A computer module inside a closed drone body gives off 7 W. It needs a cooler that also carries a small fan.

Datum: centre of the cooler's underside; x across, y along, mm.

- Heat source: 16 x 16 at the centre, through a soft thermal pad that must be pressed evenly.
- Module: four pillars, 5 in diameter, at (±16.5, ±24), level with the underside; M2.5 screws from above.
- Cable sockets stand on both sides from x ±21.9.
- Fan: 30 x 30 x 10, blowing through the cooler; holes at (±12, ±12) for M3 x 16 screws.
- Roof: 34 above the underside; the fan needs free air over it.
- Vibration from the rotors. 2,000 a year.

The base is 40 x 55 and 2.5 thick. It reaches all four pillars, so the screws press the pad evenly, and it leaves 1.9 to the cable sockets on each side.

Fins 8 high stand on a 31 mm square under the fan. Six slots of 2 mm at a pitch of 3 leave five fins 1 mm thick. The slots are open at both ends. The block beside the fins is cut away as well, so air also leaves sideways.

What remains at the corners is four posts, 7 x 7, which carry the fan. Its screws reach 6 into them. With the fan on, the top is 20.5 above the underside and leaves 13.5 to the roof.

I mill it from 6061-T6: base, fins and posts from above, then the underside faced flat for the pad. Slots four times as deep as wide suit a 2 mm cutter. It is anodised black.

The model, in FreeCAD:

```python
"""Heat spreader."""

import FreeCAD as App
import Part
from FreeCAD import Vector

CORNERS = [(1, -1), (-1, -1), (-1, 1), (1, 1)]
COMPUTER_W = 40
COMPUTER_L = 55
COMPUTER_SCREWS = [(sx * 16.5, sy * 24) for sx, sy in CORNERS]
SINK_BASE, SINK_FIELD, SINK_FINS, SINK_SLOTS, SINK_PITCH, SINK_GAP, SINK_SIDE_R = 2.5, 31, 8, 6, 3, 2, 3.5
SINK_CLEAR = (SINK_SLOTS - 1) * SINK_PITCH / 2 + SINK_GAP / 2  # half the width between the fan's posts
FAN_SCREWS = [(sx * 12, sy * 12) for sx, sy in CORNERS]


def rounded_box(w, l, h, r, x=0, z=0):
    """A box with rounded upright edges, centred on (x, 0), standing on z."""
    box = Part.makeBox(w, l, h, Vector(x - w / 2, -l / 2, z))
    return box.makeFillet(r, [e for e in box.Edges if e.BoundBox.ZLength > h / 2])


top = SINK_BASE + SINK_FINS
base = rounded_box(COMPUTER_W, COMPUTER_L, SINK_BASE, 3)
base = base.cut([Part.makeCylinder(2.9 / 2, SINK_BASE, Vector(x, y, 0)) for x, y in COMPUTER_SCREWS])

fins = rounded_box(SINK_FIELD, SINK_FIELD, SINK_FINS, 2, z=SINK_BASE)
for i in range(SINK_SLOTS):
    x = (i - (SINK_SLOTS - 1) / 2) * SINK_PITCH
    fins = fins.cut(Part.makeBox(SINK_GAP, SINK_FIELD, SINK_FINS, Vector(x - SINK_GAP / 2, -SINK_FIELD / 2, SINK_BASE)))
for side in (-1, 1):
    x = side * (SINK_CLEAR + 8 - SINK_GAP / 2)
    fins = fins.cut(rounded_box(16, 2 * SINK_CLEAR, SINK_FINS, SINK_SIDE_R, x, SINK_BASE))

sink = base.fuse(fins).removeSplitter()
sink = sink.cut([Part.makeCylinder(3 / 2, top, Vector(x, y, 0)) for x, y in FAN_SCREWS])

result = sink.removeSplitter()
Part.show(result)
```
